When the rope of a small hoist goes slack, it springs off the drum and crosses over itself. Design a guard that keeps it in one layer.

Datum is the middle of the drum, on its axis. The drum is 119 mm across and grooved from -46 to +46. The 4.8 mm rope stands out to 124.8 mm. It leaves at the top as a level tangent toward one side, and its place along the drum shifts with the lift. A fixed aluminium plate faces the drum at +56 and can carry your part; its far side is open to a screwdriver. At the other end a wall stands at -55. Outside, everything is clear up to 170 mm across.

The drum turns at up to 107 rpm. The rope only brushes the guard, but its wires mustn't be scuffed. The room is dry, and a fan blows the hall's air through it. 200 a year.

A rope can't climb over its neighbour if there is less than one rope diameter above it. I use a close sleeve with a 127 mm bore: 1.1 mm over the rope, and no touch while it is taut. Acetal is slippery and softer than the wires. It is turned from tube, 147 mm outside, so the 10 mm wall has room for threads in its end.

The sleeve is 104 mm long, from the plate to -48, which covers all the grooves and stays 7 mm off the wall.

The rope needs a way out. It crosses the wall between 12 and 46 mm to the side of the axis, so a window at the top runs from 8 mm on the far side to 50 mm on the rope's side. It is 91 mm long, nearly the full groove, with 7 mm corner radii, and leaves closed rings of 5 and 8 mm at the ends. Three M4 threads take screws through the plate.

The model, in CadQuery:

```python
"""Drum liner, drawn from its free end: z = 0 is -48 from the drum's middle, and z = 104 lies on the plate.
Up is +y, and the rope leaves toward -x. DECK_Z, the plate's face, and LINER_WINDOW's back and front edges count from the drum's middle."""

import cadquery as cq

PITCH = {3: 0.5, 4: 0.7, 5: 0.8, 6: 1, 8: 1.25, 10: 1.5, 12: 1.75, 16: 2}  # ISO metric coarse
EDGE = 0.5
DECK_Z = 56
LINER_BORE, LINER_D, LINER_L = 127, 147, 104
LINER_WINDOW, LINER_CORNER = (-50, 8, -43, 48), 7  # left, right, back and front edge
LINER_CIRCLE, LINER_TURN = (LINER_BORE + LINER_D) / 2, 30


def drilled(points, d, depth):
    return points.circle(d / 2).extrude(-depth)


def tapped(points, d, depth, pitch=None):
    """A blind thread, with its core hole three pitches deeper."""
    pitch = pitch or PITCH[d]
    return drilled(points, d, depth).union(drilled(points, d - pitch, depth + 3 * pitch))


def sleeve(outside, bore, length, edge=EDGE):
    piece = cq.Workplane("XY").circle(outside / 2).circle(bore / 2).extrude(length)
    if edge:
        piece = piece.edges("%CIRCLE").chamfer(edge)
    return piece


left, right, back, front = LINER_WINDOW
window = (
    cq.Workplane("XZ", origin=(0, LINER_D / 2, 0))
    .center((left + right) / 2, (back + front) / 2 + LINER_L - DECK_Z)
    .rect(right - left, front - back)
    .extrude(LINER_D / 2)
    .edges("|Y")
    .fillet(LINER_CORNER)
)
screws = cq.Workplane("XY", origin=(0, 0, LINER_L)).polarArray(LINER_CIRCLE / 2, LINER_TURN, 360, 3)

liner = sleeve(LINER_D, LINER_BORE, LINER_L).cut(window).cut(tapped(screws, 4, 12))

result = liner
```
